Shaft for a 22 Nm servo motor. z = 0 is the mounting face, positive toward the driven machine.

- Machine: plain end 19 k6, 40 long, M6 centre thread, square shoulder at z = 0.
- Front bearing: bore 25, z = -21.5 to -6.5.
- Rotor core: bore 24 ±0.03, z = -136 to -34, with a tab 3.8 wide and 1.1 high; between two 4 mm aluminium rings of bore 23.98. All are pressed on from the rear.
- Rear bearing: bore 17, z = -165 to -153.
- Brake hub: bore 14, z = -190.5 to -165.5, free of play at 9 Nm; key 5 x 5 x 16 centred at -177.5. A 0.5 mm shim lies at each end, then a 1 mm retaining ring.
- Encoder hub: bore 12, slides on, z = -235 to -212.5; M3 set screw at -232.2.
- Loads: 570 N across at z = 20, 150 N along.
- 5,000 a year.

Everything behind the front bearing goes on from the rear, so the seats step down that way: 24.06, 17.01, 14.03 and 11.98 mm. One collar of 31 mm stops the front bearing on one side and the rotor on the other.

C45 bar is turned, then all seats are ground between centres, so they share an axis. At the shoulder the relief groove leaves 18.4 mm. There 570 N x 20 mm gives 19 MPa in bending and 22 Nm gives 18 MPa in shear, which is low for this steel even with a notch.

The 24.06 mm seat grips the core by 0.03 to 0.09 mm, and a 4 mm keyway takes its tab as a backup. The brake seat is a press fit, and the key backs it up. A flat 0.5 mm deep under the encoder's set screw keeps burrs off the sliding seat.

The model, in CadQuery:

```python
"""Shaft. z = 0 is level with the mounting face."""

import math
import cadquery as cq

LEAD = 0.5  # lead-in chamfers
THREAD_PITCH = {3: 0.5, 4: 0.7, 5: 0.8, 6: 1}
FRONT_BEARING = (25, 52, 15, 33.6)
REAR_BEARING = (17, 40, 12, 24.4)
FRONT_BEARING_AT = -21.5  # rear faces
REAR_BEARING_AT = -165
SEAT_OVER = 0.01  # k5
SHAFT_RING = (13.4, 1, 1.1)  # DIN 471 14
SHEET_T = 0.35
SHEETS = 292
STACK_L = SHEETS * SHEET_T
STACK_FRONT = -34
STACK_REAR = STACK_FRONT - STACK_L
CORE_BORE = 24
RING_T = 4
SHAFT_D = 19
END_SEAT = SHAFT_D + SEAT_OVER  # ground
SHAFT_L = 40
END_TAP = (6, 16)
COLLAR_D = 31
CORE_SEAT = CORE_BORE + 0.06  # ground
CORE_LEAD = (0.5, 2)  # radial, axial
CORE_END = STACK_REAR - RING_T - CORE_LEAD[1] - 0.5
SHOULDER_D = 21.4
BRAKE_BORE = 14
BRAKE_SEAT_OVER = 0.03  # r6: the hub is pressed on, and has no backlash
ENCODER_BORE = 12
SLIP = 0.02
ENCODER_STEP = -195
SHAFT_REAR = -235.5
REAR_CENTRE = (2.5, 6)  # DIN 332 A: drill, depth
ENCODER_FLAT = (0.5, 7)  # depth and length, under the hub's set screw
CORE_KEYWAY = (4, 1.25)
KEY = (5, 5, 16)  # DIN 6885 A, tight in both keyways (P9)
KEY_DEPTH = 3
KEY_AT = -177.5
RELIEF = (1.1, 0.3)  # at the shoulders
CENTRE_CONE = 1.5  # how much wider than its thread a 60 degree centre opens
HUB = (24, 25, 50, 3)  # diameter, length, flange diameter, flange thickness
SHIM = (14.1, 20, 0.5)  # DIN 988, chosen from 0.1 to 1: the front one sets the gap, the rear one takes up the hub's play


def slope(degrees):
    return math.tan(math.radians(degrees))


def half_section(points):
    """Half of a round piece, from (diameter, z) corners."""
    return cq.Workplane("XZ").polyline([(d / 2, z) for d, z in points]).close()


def tap_drill_depth(size, depth):
    return depth + 1.6 * THREAD_PITCH[size]


def tapped_hole(size, depth):
    """A blind thread below z = 0, with the tap drill's run-on and point."""
    core, deep = size - THREAD_PITCH[size], tap_drill_depth(size, depth)
    return half_section([(0, 0), (size, 0), (size, -depth), (core, -depth), (core, -deep), (0, -deep - core / 2 * slope(20))]).revolve()


def drilled_hole(d, depth):
    return half_section([(0, 0), (d, 0), (d, -depth), (0, -depth - d / 2 * slope(20))]).revolve()


def centre(size):
    d = size + CENTRE_CONE
    return half_section([(0, 0), (d, 0), (0, -d / 2 / slope(30))]).revolve()


COLLAR_AT = STACK_FRONT + RING_T
SHOULDER_AT = REAR_BEARING_AT + REAR_BEARING[2]
HUB_AT = REAR_BEARING_AT - SHIM[2]
SHAFT_GROOVE_AT = HUB_AT - HUB[1] - SHIM[2] - SHAFT_RING[1]
FRONT_SEAT = FRONT_BEARING[0] + SEAT_OVER
REAR_SEAT = REAR_BEARING[0] + SEAT_OVER
SHAFT_SEATS = [(END_SEAT, 0, SHAFT_L), (FRONT_SEAT, FRONT_BEARING_AT, 0), (CORE_SEAT, CORE_END, COLLAR_AT), (REAR_SEAT, REAR_BEARING_AT + 0.5, SHOULDER_AT), (BRAKE_BORE + BRAKE_SEAT_OVER, ENCODER_STEP, REAR_BEARING_AT + 0.5), (ENCODER_BORE - SLIP, SHAFT_REAR, ENCODER_STEP)]
SHAFT_GROOVES = [(SHAFT_D - 2 * RELIEF[1], 0, RELIEF[0]), (FRONT_BEARING[0] - 2 * RELIEF[1], FRONT_BEARING_AT, RELIEF[0]), (CORE_BORE - 2 * RELIEF[1], COLLAR_AT - RELIEF[0], RELIEF[0]), (REAR_BEARING[0] - 2 * RELIEF[1], SHOULDER_AT - RELIEF[0], RELIEF[0]), (SHAFT_RING[0], SHAFT_GROOVE_AT, SHAFT_RING[2])]


def shaft_profile(stock=0.0):
    """(diameter, z) from the front end to the rear, with stock on the ground seats."""
    (end, _, tip), (front, collar, _), (core, core_end, core_start), (rear, step, shoulder), (brake, last, _), (encoder, tail, _) = [(d + stock, a, b) for d, a, b in SHAFT_SEATS]
    c, small = LEAD, 0.3
    return [(end - 4 * c, tip), (end, tip - 2 * c), (end, 0), (front - 2 * c, 0), (front, -2 * c), (front, collar), (COLLAR_D - 2 * small, collar), (COLLAR_D, collar - small),
            (COLLAR_D, core_start + small), (COLLAR_D - 2 * small, core_start), (core, core_start), (core, core_end + CORE_LEAD[1]), (CORE_SEAT - 2 * CORE_LEAD[0], core_end), (SHOULDER_D, core_end), (SHOULDER_D, shoulder + small), (SHOULDER_D - 2 * small, shoulder),
            (rear, shoulder), (rear, step + 2 * c), (brake, step), (brake, last + c), (brake - 2 * c, last), (encoder, last), (encoder, tail + c), (encoder - 2 * c, tail)]


CORE_KEYWAY_SPAN = (CORE_END - 1, STACK_FRONT + 0.5)

front_hole = tapped_hole(*END_TAP).union(centre(END_TAP[0])).translate((0, 0, SHAFT_L))
rear_hole = drilled_hole(*REAR_CENTRE).union(centre(REAR_CENTRE[0] + 1)).rotate((0, 0, 0), (1, 0, 0), 180).translate((0, 0, SHAFT_REAR))

shaft = half_section([(0, SHAFT_L), *shaft_profile(), (0, SHAFT_REAR)]).revolve()
for d, z, width in SHAFT_GROOVES:
    shaft = shaft.cut(half_section([(d, z), (d + 2, z), (d + 2, z + width), (d, z + width)]).revolve())
shaft = shaft.cut(front_hole).cut(rear_hole)

# keyway for the tabs of the core, open to the rear
core_keyway = (
    cq.Workplane("XZ", origin=(0, CORE_BORE / 2 - CORE_KEYWAY[1], sum(CORE_KEYWAY_SPAN) / 2))
    .slot2D(CORE_KEYWAY_SPAN[1] - CORE_KEYWAY_SPAN[0] + CORE_KEYWAY[0], CORE_KEYWAY[0], 90)
    .extrude(-KEY_DEPTH)
)
# DIN 6885 keyway for the brake's hub
brake_keyway = (
    cq.Workplane("XZ", origin=(0, BRAKE_BORE / 2 - KEY_DEPTH, KEY_AT))
    .slot2D(KEY[2], KEY[0], 90)
    .extrude(-KEY[1])
)
# flat for the set screw of the encoder's hub
encoder_flat = (
    cq.Workplane("XY", origin=(0, ENCODER_BORE / 2 - ENCODER_FLAT[0], SHAFT_REAR))
    .box(ENCODER_BORE, 1, ENCODER_FLAT[1], centered=(True, False, False))
)

result = shaft.cut(core_keyway).cut(brake_keyway).cut(encoder_flat)
```
